- Frames and holds the display on top of a robot's head.
- Datum: head's centre; axes lie in the screen's plane, sloped 23° to the front: x across, u up the slope, w outward, mm.
- Display: 144 x 87 x 6 with a picture of 136 x 79, centred at u 12, front face at w 56. It goes in from behind.
- Two flat bars clamp it at x ±48, each with 3 mm foam to be squeezed to 2, and M3 screws at u 12 ±48.
- Head housing: rim at w 34; M3 threaded seats at (±75, ±59), w 46, for M3 x 16 cap screws from the front. Ahead of the rim its top turns level, 15 above the centre.
- Side covers stand at x ±83.3, each with two 4 mm pegs at u 28 and 48, w 44.
- People may press on it with 15 N.
- 15 a year.

The display drops in from behind, so the frame is a shallow tray, open below, with the clamp seats inside. Printed in PA12 it needs no tool and carries its seats in one piece.

Outside it is 166 wide and 140 long over its bowed ends. The face is 3 mm thick at the sides and crowned by 2.5 mm. The window is 134 x 77 at the display and widens outward; it overlaps the display's edge by 5 mm all round, the last 1 mm of it over the picture, so that no dark border shows. Two fences leave 0.5 mm at each end.

The bars land on bosses at w 48. The display's back is at w 50, so the foam is squeezed to exactly 2 mm however hard the screws are turned.

At the corners, 9 mm of boss lies under each M3 x 16 head, which leaves 7 mm for the thread. The foot stops 0.5 mm above the housing's rim, and the front end follows its level part. Peg holes are 4.6 mm, for printed scatter.

The part in CadQuery (millimetres):

```python
"""Screen bezel, about the head's centre. Here z is upright and -y is the front; the axes of SCREEN are the brief's x, u and w."""

import math
import cadquery as cq

WALL = 3
LAP_PLAY = 0.3
HEAD_R = 113
BROW_H = 15
RIM_H = 34
SCREEN_SLOPE, BEZEL_TOP = 23, 59
BEZEL_W, BEZEL_L, BEZEL_BOW, BEZEL_CROWN = 166, 134, 3, 2.5
SCREEN_W, SCREEN_L, SCREEN_OFFSET = 136, 79, 12
BEZEL_SCREW_X, BEZEL_SCREW_Y, BEZEL_SEAT = 75, 59, 46
PAD_T = 2
DISPLAY, CLAMP_X, CLAMP_SCREWS = (144, 87, 6), 48, 96
CLAMP_SEAT = BEZEL_TOP - WALL - DISPLAY[2] - PAD_T
EAR_PEGS, EAR_PEG_H = (28, 48), 44
CLEAR = {2: 2.4, 2.5: 2.9, 3: 3.4, 4: 4.5, 5: 5.5, 8: 8.5}  # clearance holes
INSERT_L = 6  # heat-set inserts: the hole is 1 over the thread and 2 deeper than the insert
SIDES = (-1, 1)
SCREEN = cq.Location((0, 0, 0), (1, 0, 0), SCREEN_SLOPE)  # through the head's centre, parallel to the screen


def corners(width, depth, x=0, y=0):
    return [(x + i * width / 2, y + j * depth / 2) for i in SIDES for j in SIDES]


def posts(spots, d, z, height):
    """Upright cylinders that start at z."""
    return cq.Workplane("XY", origin=(0, 0, z)).pushPoints(spots).circle(d / 2).extrude(height)


BEZEL_SEATS = corners(2 * BEZEL_SCREW_X, 2 * BEZEL_SCREW_Y)
CLAMP_SEATS = corners(2 * CLAMP_X, CLAMP_SCREWS, y=SCREEN_OFFSET)


def bezel_block(z, height, inset=0):
    x, y = BEZEL_W / 2 - inset, BEZEL_L / 2 - inset
    return (
        cq.Workplane("XY", origin=(0, 0, z))
        .moveTo(-x, -y)
        .threePointArc((0, -y - BEZEL_BOW), (x, -y))
        .lineTo(x, y)
        .threePointArc((0, y + BEZEL_BOW), (-x, y))
        .close()
        .extrude(height)
        .edges("|Z")
        .fillet(4 - inset)
    )


foot, ceiling, crest = RIM_H + 0.5, BEZEL_TOP - WALL, BEZEL_TOP + BEZEL_CROWN
crown_r = (BEZEL_W ** 2 / 4 + BEZEL_CROWN ** 2) / (2 * BEZEL_CROWN)

# the bezel is built lying flat, in the axes of SCREEN, and tilted at the end
# the face is crowned from side to side
crown = cq.Workplane("XZ").center(0, crest - crown_r).circle(crown_r).extrude(BEZEL_L, both=True)
bezel = bezel_block(foot, crest + 1 - foot).intersect(crown).faces(">Z").edges().fillet(1.5)

# the front end follows the housing's top
kink = (BROW_H * math.cos(math.radians(SCREEN_SLOPE)) - RIM_H) / math.sin(math.radians(SCREEN_SLOPE))
housing = (
    cq.Workplane("YZ")
    .polyline([(-HEAD_R, 0), (kink + 14, 0), (kink + 14, BROW_H + 6.5), (kink - 11, BROW_H + 0.5), (-HEAD_R, BROW_H + 0.5)])
    .close()
    .extrude(HEAD_R, both=True)
)
bezel = bezel.cut(cq.Workplane(obj=housing.val().moved(SCREEN.inverse)))
bezel = bezel.cut(bezel_block(0, ceiling, WALL))

# bevelled window
window = (
    cq.Workplane("XY", origin=(0, SCREEN_OFFSET, ceiling))
    .rect(SCREEN_W - 2, SCREEN_L - 2)
    .workplane(offset=crest + 0.5 - ceiling)
    .rect(SCREEN_W + 1, SCREEN_L + 1)
    .loft()
)
bezel = bezel.cut(window)

# fences that locate the display
fences = (
    cq.Workplane("XY", origin=(0, SCREEN_OFFSET, ceiling))
    .rarray(DISPLAY[0] + 3, 1, 2, 1)
    .rect(2, 50)
    .extrude(-4)
)
bezel = bezel.union(fences)

# bezel screws, with their heads sunk from the face
bezel = (
    bezel.union(posts(BEZEL_SEATS, 8.6, BEZEL_SEAT, ceiling - BEZEL_SEAT + 0.5))
    .cut(posts(BEZEL_SEATS, CLEAR[3] + 0.4, BEZEL_SEAT, 15))
    .cut(posts(BEZEL_SEATS, 6.4, BEZEL_SEAT + 9, 15 - 9))
)

# clamp bosses, with inserts from below
bezel = (
    bezel.union(posts(CLAMP_SEATS, 8.4, CLAMP_SEAT, ceiling - CLAMP_SEAT + 0.5))
    .cut(posts(CLAMP_SEATS, 3 + 1, CLAMP_SEAT, INSERT_L + 2))
)

# ear peg holes through both side walls
pegs = (
    cq.Workplane("YZ")
    .pushPoints([(y, EAR_PEG_H) for y in EAR_PEGS])
    .circle(2 + LAP_PLAY)
    .extrude(BEZEL_W, both=True)
)
bezel = bezel.cut(pegs)

result = cq.Workplane(obj=bezel.val().moved(SCREEN))
```
